This is the piece of a track's channel floor where the cables come up and the energy chain is anchored. Origin: the middle of an 800 mm bay, on the channel's centreline.

- The side beams are 596 mm apart. Gussets hang down to 86 mm above the floor's underside.
- Ledges under both edges have M5 threads at x = ±268, y = ±370.
- The chain is 160 mm wide, centred on x = −130. Its end bracket takes two M6 screws 126 mm apart at y = 330.
- A chain roller's bracket sits at x = −130, y = −70, with four M5 screws on 150 × 48 mm.
- Below, the way for cables is free from y = −20 to 420. From y = −180 to −20 a cross tube lies 6 mm under the floor.

Nine cables and hoses rise here, and must not chafe. Chips collect on top. Fifty a year.

The floor has to hold the chain's end, so I use 3 mm DC01 with both sides folded up 72 mm. They stiffen it, keep chips in and end 14 mm under the gussets. At 592 mm wide it slides in with 2 mm at each side.

The cable opening is 180 × 270 mm, centred at y = 160. It is wider than the chain, lies wholly over the free space and ends 35 mm before the chain's screw line. Its 20 mm corner radii let a rubber edge strip follow round.

The ledge holes are 6.5 mm for M5, to take up welding errors. The roller's screws go in from below before the tray is fitted; low heads fit in the 6 mm over the cross tube. All holes are laser-cut flat, and two bends finish the shape.

The model, in FreeCAD:

```python
"""Feed tray."""

import FreeCAD as App
import Part
from FreeCAD import Vector

SEAM = 0.5  # gap between neighbouring sheets
LEDGE_X = 268
TRAY_START = 100
TRAY_L = 800
TRAY_W = 592
TRAY_H = 72
TRAY_T = 3
TRAY_SCREW_END = 30
TRAYS = 17
FEED_TRAY = 8
ROLLER_Y = -70
CRADLE_SCREWS = (150, 48)
CARRIAGE_Y = 6080
CHAIN_X = -130
CHAIN_PITCH = 100
LOWER_LINKS = 31
UPPER_LINKS = 36
CHAIN_MOVING_Y, CHAIN_SCREW_PITCH = 700, 126
CHAIN_FIXED_Y = CARRIAGE_Y + CHAIN_MOVING_Y + (UPPER_LINKS - LOWER_LINKS) * CHAIN_PITCH
FEED_HOLE, FEED_HOLE_Y = (180, 270), 7060
CLEAR = {4: 4.5, 5: 5.5, 6: 6.6, 8: 9, 10: 11, 12: 13.5, 16: 17.5, 20: 22}
SHEET_HOLE = 6.5  # M5 through folded sheet
SIDES = (-1, 1)


def row(count, pitch):
    return [(k - (count - 1) / 2) * pitch for k in range(count)]


def grid(pitches, at=(0, 0)):
    return [(at[0] + x, at[1] + y) for x in row(2, pitches[0]) for y in row(2, pitches[1])]


def trough(width, length, z, r):
    """Block standing on height z, with its two long bottom edges rounded."""
    block = Part.makeBox(width, length, TRAY_H, Vector(-width / 2, -length / 2, z))
    edges = [
        e for e in block.Edges
        if abs(e.CenterOfMass.z - z) < 0.01 and abs(abs(e.CenterOfMass.x) - width / 2) < 0.01
    ]
    return block.makeFillet(r, edges)


def drill(sheet, points, diameter):
    return sheet.cut([Part.makeCylinder(diameter / 2, TRAY_T, Vector(x, y, 0)) for x, y in points])


TRAY_Y = [TRAY_START + (k + 0.5) * TRAY_L for k in range(TRAYS)]
TRAY_HOLES = row(2, TRAY_L - 2 * TRAY_SCREW_END)
CRADLE_HOLES = grid(CRADLE_SCREWS, (CHAIN_X, ROLLER_Y))
CHAIN_HOLES = [(CHAIN_X + x, CHAIN_FIXED_Y - CHAIN_PITCH / 2 - TRAY_Y[FEED_TRAY]) for x in row(2, CHAIN_SCREW_PITCH)]


def tray(length, screws):
    outside = trough(TRAY_W, length - SEAM, 0, 2 * TRAY_T)
    inside = trough(TRAY_W - 2 * TRAY_T, length + 2, TRAY_T, TRAY_T)
    sheet = outside.cut(inside)
    return drill(sheet, [(s * LEDGE_X, y) for s in SIDES for y in screws], SHEET_HOLE)


def make_floor_tray():
    return tray(TRAY_L, TRAY_HOLES)


def make_roller_tray():
    return drill(make_floor_tray(), CRADLE_HOLES, CLEAR[5])


sheet = drill(make_roller_tray(), CHAIN_HOLES, CLEAR[6])

feed_w, feed_l = FEED_HOLE
feed_corner = Vector(CHAIN_X - feed_w / 2, FEED_HOLE_Y - TRAY_Y[FEED_TRAY] - feed_l / 2, 0)
feed = Part.makeBox(feed_w, feed_l, TRAY_T, feed_corner)
feed = feed.makeFillet(20, [e for e in feed.Edges if abs(e.CenterOfMass.z - TRAY_T / 2) < 0.01])

result = sheet.cut(feed)
Part.show(result)
```
